- Carries a row marker at the front end of a cart's arm.
- Datum: the arm's end, on the middle of its outer side face.
- The arm is a steel box, 50 mm high and 25 mm wide, with sleeves for M6 bolts on its centreline at 35 and 78 mm behind the datum.
- The marker weighs 1 kg and has an M10 stud, which lies parallel to the arm, 38 mm outside its face. Its nut and 20 mm washers need a flat seat on both sides.
- If the marker snags, it pulls with about 100 N along the stud.
- Keep within 70 mm of the arm's face.
- Dry field use; 6 a year.

The stud needs a flat seat square to the arm, and the bolts need one along it, so the piece is a plain angle. It is laser cut from 3 mm S235 and bent once to a 4 mm inside radius.

The foot is 95 mm long and takes both M6 bolts in 6.6 mm holes. The leg stands 55 mm out with an 11 mm hole at 38 mm. A 20 mm washer then sits wholly on the flat, clear of the bend and of the edge. The width is 50 mm, the same as the arm's height.

A 100 N snag bends the leg where it leaves the radius: 100 × 31 / 75 mm³ = 41 MPa, well under the steel's 235 MPa. The free corners are rounded to 4 mm, since people walk past them. Powder coat keeps rust off.

CAD program (build123d, mm):

```python
"""Arm bracket."""

import math
from build123d import *

ARM_H = 50
SHEET, BEND_R = 3, 4  # sheet: thickness, inside radius
ARM_BRACKET_ALONG, ARM_BRACKET_OUT = 95, 55
ARM_BRACKET_BOLTS = (35, 78)  # from the arm's end
ARM_BRACKET_EYE, ARM_BRACKET_EYE_AT = 11, 38
CLEAR = {3: 3.4, 4: 4.5, 5: 5.5, 6: 6.6, 8: 9}  # clearance holes
X = Vector(1, 0, 0)
Y = Vector(0, 1, 0)


def at(origin, z, x=None):
    """A place whose own z, and x if given, point these ways."""
    return Plane(origin=origin, z_dir=z, x_dir=x or (Y if abs(Vector(z).X) > 0.9 else X)).location


def near(vertices, *points):
    """The corners of a sketch that lie at these points."""
    return [min(vertices, key=lambda v: math.dist((v.X, v.Y), p)) for p in points]


def angle_bracket(foot, leg, width, foot_holes, leg_holes, t=SHEET, radius=BEND_R):
    """Bent sheet: the foot lies on z = 0 from x = -foot to 0, the leg rises with its back on x = 0. Holes are (from the heel, across, diameter)."""
    with BuildPart() as bracket:
        with BuildSketch(Plane.XZ) as side:
            Polygon((-foot, 0), (0, 0), (0, leg), (-t, leg), (-t, t), (-foot, t), align=None)
            fillet(near(side.vertices(), (-t, t)), radius)
            fillet(near(side.vertices(), (0, 0)), radius + t)
        extrude(amount=width / 2, both=True)
        fillet(bracket.edges().filter_by(Axis.Z).group_by(Axis.X)[0] + bracket.edges().filter_by(Axis.X).group_by(Axis.Z)[-1], BEND_R)
        for s, y, d in foot_holes:
            with Locations((-s, y, 0)):
                Hole(d / 2, t)
        for s, y, d in leg_holes:
            with Locations(at((0, y, s), X)):
                Hole(d / 2, t)
    return bracket.part


ARM_BRACKET = (ARM_BRACKET_ALONG, ARM_BRACKET_OUT, ARM_H, [(s, 0, CLEAR[6]) for s in ARM_BRACKET_BOLTS], [(ARM_BRACKET_EYE_AT, 0, ARM_BRACKET_EYE)])

result = angle_bracket(*ARM_BRACKET)
```
